A laboratory vacuum manifold is read and trimmed at the front edge of its lid. This part connects the lid's duct to a gauge that faces the user and a bleed valve on the right.

- **Lid, polypropylene:** reamed hole 8.00 mm, 18 mm deep, in the front edge; this is the datum axis. An M4 thread, 16.5 mm deep, lies 14 mm to its left.
- **Gauge:** G1/8 stud 8 mm long, on the datum axis.
- **Bleed valve:** G1/8 stud 10 mm long, square to that axis and level with it. Its knob is 15 mm across and must clear the lid.

Each stud's end crushes a PTFE washer, 8 mm across and 3 mm thick. At first touch the stud's shoulder must still be 1 mm clear, so that the dial can be tightened until upright. A spanner holds the part meanwhile.

Air passes at 30 l/min with 30 kPa of vacuum; the most is 100 kPa. Hands put 80 N mm on the knob. Solvent vapour, 5 to 40 °C. Make 500 a year.

The part has to carry two tightened pipe threads in solvent vapour, so I choose stainless 316. It starts as flat bar: the spigot and gauge port are turned, the side port is milled. The body is 40 x 16 x 25 mm, and its flat sides take the spanner.

The spigot is 8.08 mm across and 16 mm long. Pressed into the 8.00 mm hole, it seals in the plastic without a ring. A countersunk M4 screw beside it holds the block on and level.

Port depths follow from stud, gap and washer: 8 - 1 + 3 = 10 mm for the gauge and 10 - 1 + 3 = 12 mm for the bleed. Both floors are flat for the washers.

The side port's axis is 12.5 mm from the lid, so the knob clears it by 5 mm. Its duct then passes 0.75 mm behind the gauge port's floor and leaves the washer's seat whole.

The ducts are 3.5 mm: 30 l/min through 9.6 mm² is 52 m/s, which costs little pressure.

CAD program (OpenSCAD, mm):

```openscad
// Gauge block. The lid lies at -z, the gauge at +z, the bleed valve at +x.

$fn = 96;

M4 = 4;
G18 = 9.73;
G18_DRILL = 8.8;
M4_CLEAR = 4.5;
HEAD_RATIO = 2.24;  // an ISO 10642 head to its thread
RELIEF = 1.5;
EDGE = 0.5;
BLOCK_L = 40;
BLOCK_W = 25;
BLOCK_H = 16;
PILOT_D = 8;
PILOT_L = 16;
PILOT_TIGHT = 0.08;
PILOT_BORE = 3.5;
BLOCK_SCREW_X = -14;
GAUGE_STUD = 8;
BLEED_STUD = 10;
SEAL_T = 3;
STAND_OFF = 1;  // at the washer's first touch the shoulder is a turn clear of the block, so the dial is tightened until upright
GAUGE_PORT = GAUGE_STUD - STAND_OFF + SEAL_T;
BLEED_PORT = BLEED_STUD - STAND_OFF + SEAL_T;
EPS = 0.01;

// The room of a blind thread and its drilled hole, along +z.
module tapped(thread, drill, depth, beyond) {
    translate([0, 0, -EPS])
        cylinder(d = thread, h = depth + EPS);
    translate([0, 0, -EPS])
        cylinder(d = drill, h = depth + beyond + EPS);
}

// A G1/8 port and the bore that runs on from it, along +z.
module port(depth, to) {
    tapped(G18, G18_DRILL, depth - RELIEF, RELIEF);
    translate([0, 0, -EPS])
        cylinder(d = PILOT_BORE, h = to + EPS);
}

// The block's spigot, from its tip to the face that lies on the lid.
module pilot() {
    r = (PILOT_D + PILOT_TIGHT) / 2;
    rotate_extrude()
        polygon([
            [0, -PILOT_L],
            [r - EDGE, -PILOT_L],
            [r, 3 * EDGE - PILOT_L],
            [r, EPS],
            [0, EPS]
        ]);
}

// A countersunk through hole, down from z = 0.
module countersunk(r, head_r, depth) {
    translate([0, 0, -depth - EPS])
        cylinder(r = r, h = depth + 2 * EPS);
    translate([0, 0, r - head_r])
        cylinder(r1 = r, r2 = head_r + EPS, h = head_r - r + EPS);
}

difference() {
    union() {
        linear_extrude(BLOCK_W)
            offset(r = 2 * EDGE)
                square([BLOCK_L - 4 * EDGE, BLOCK_H - 4 * EDGE], center = true);
        pilot();
    }
    translate([0, 0, BLOCK_W])
        rotate([180, 0, 0])
            port(GAUGE_PORT, BLOCK_W + PILOT_L + EPS);
    translate([BLOCK_L / 2, 0, BLOCK_W / 2])
        rotate([0, -90, 0])
            port(BLEED_PORT, BLOCK_L / 2);
    translate([BLOCK_SCREW_X, 0, BLOCK_W])
        countersunk(M4_CLEAR / 2, HEAD_RATIO * M4 / 2, BLOCK_W);
}
```
